- Tub on the right-hand side of a bait boat. It carries 1 kg of bait, at least 0.75 litre, and empties overboard by turning 100° outward.
- Datum: hinge axis, running fore and aft, at the middle of the tub.
- The hinge is a 10 mm rod with cross holes for M3 screws at ±81 mm. A strip seats it against a flat outer face of the tub, 6 mm from the axis.
- The well is open outboard. Floor 11 mm below the axis, deck 40 mm above it, inboard wall 86 mm from it at the floor. Hinge bosses leave 224 mm between them.
- Two pads carry the shut tub, 8 mm below the axis, 58 mm inboard, at ±70 mm.
- The boat's side is 32 mm outboard. Stay within 99 mm inboard, to leave room for a hand.
- Fishing line leaves over the rim near the aft outer corner, pinched by two 8 x 4 x 4 mm rubber lips.
- Wet, sunny; 300 a year.

Everything must slide out at 100°, so the outboard wall decides the shape. It leans 28° and ends up 38° below level when tipped. The inboard wall slopes 10° and the ends 7°, which also frees the tub from its forming plug.

Vacuum forming in ASA suits 300 a year and stands the sun. Rim and tub have 1.7 times the area of the flat sheet they are drawn from, so it takes 3 mm sheet to leave a wall of about 1.8 mm on average. Inside, the tub is 50 mm deep and averages 222 x 76 mm, 0.84 litre. Its floor rests on the pads.

A flat rim of 260 x 124 mm stiffens the mouth and covers the well's edges, 2 mm above the deck. It reaches 97 mm inboard and 27 mm outboard of the hinge.

Two 3.2 mm holes, square to the leaning wall, take the hinge screws. A slit 1 mm wide, 84 mm aft of the middle, runs 20 mm in from the rim's edge and 4.5 mm down, so the line drops in from above and lies between the rubber lips.

CAD program (build123d, mm):

```python
"""Starboard hopper, placed as in the boat: X runs forward from the stern, Y to port from the boat's middle, Z up. The middle of the hinge axis is at (185, -133, 260)."""

from math import cos, radians, tan
from build123d import *

DECK_Z = 300
WELL_X = (65, 305)
WELL_Z = 249
HOPPER_X, HOPPER_WALL = sum(WELL_X) / 2, 1.8
RIM_L, RIM_Y, RIM_R = 260, (36, 160), 10
RIM_GAP = 2  # over the deck
REST_H = 3
RIM_Z = DECK_Z + RIM_GAP + HOPPER_WALL
MOUTH_L, MOUTH_Y, TUB_Z = 228, 54, WELL_Z + REST_H + HOPPER_WALL
END_SLOPE, INNER_SLOPE, OUTER_SLOPE = 7, 10, 28
SLIT_X, SLIT_W, SLIT_DEEP = 101, 1, 4.5  # takes the line; as wide as the cutter and no deeper than its flutes
ROD_Y = 133
ROD_Z = 260
ROD_D = 10
SADDLE_WEB = 1
ROD_SCREWS, ROD_HOLE = 162, 3.2


def slope(angle):
    return tan(radians(angle))


def frame(origin, z_dir, x_dir):
    return Plane(origin=origin, z_dir=z_dir, x_dir=x_dir).location


def rod_screw(side, x):
    """A place on the hinge rod's axis; its Z points out, square to the hopper's wall."""
    return frame((x, side * ROD_Y, ROD_Z), (0, side, -slope(OUTER_SLOPE)), (1, 0, 0))


ROD_SCREW_X = [HOPPER_X - ROD_SCREWS / 2, HOPPER_X + ROD_SCREWS / 2]


def tub(side, grow):
    """The hopper's inside, or its outside if grown by one wall. The rod's saddle lies on its outboard wall."""
    with BuildPart() as p:
        for z in (RIM_Z, TUB_Z - grow):
            inboard = MOUTH_Y + (RIM_Z - z) * slope(INNER_SLOPE) - grow / cos(radians(INNER_SLOPE))
            outboard = ROD_Y + (z - ROD_Z) * slope(OUTER_SLOPE) - (ROD_D / 2 + SADDLE_WEB + HOPPER_WALL - grow) / cos(radians(OUTER_SLOPE))
            length = MOUTH_L - 2 * (RIM_Z - z) * slope(END_SLOPE) + 2 * grow
            with BuildSketch(Plane.XY.offset(z)):
                with Locations((HOPPER_X, side * (inboard + outboard) / 2)):
                    RectangleRounded(length, outboard - inboard, 3 + grow)
        loft(ruled=True)
        fillet(p.edges().group_by(Axis.Z)[0], 2 + grow)
    return p.part


side = -1

with BuildPart() as p:
    with BuildSketch(Plane.XY.offset(DECK_Z + RIM_GAP)):
        with Locations((HOPPER_X, side * sum(RIM_Y) / 2)):
            RectangleRounded(RIM_L, RIM_Y[1] - RIM_Y[0], RIM_R)
    extrude(amount=HOPPER_WALL)
    add(tub(side, HOPPER_WALL))
    add(tub(side, 0), mode=Mode.SUBTRACT)
    with Locations([rod_screw(side, x) for x in ROD_SCREW_X]):
        Cylinder(ROD_HOLE / 2, 2 * ROD_D, mode=Mode.SUBTRACT)
    with Locations((SLIT_X, side * RIM_Y[1], RIM_Z)):
        Box(SLIT_W, 40, 2 * SLIT_DEEP, mode=Mode.SUBTRACT)

result = p.part
```
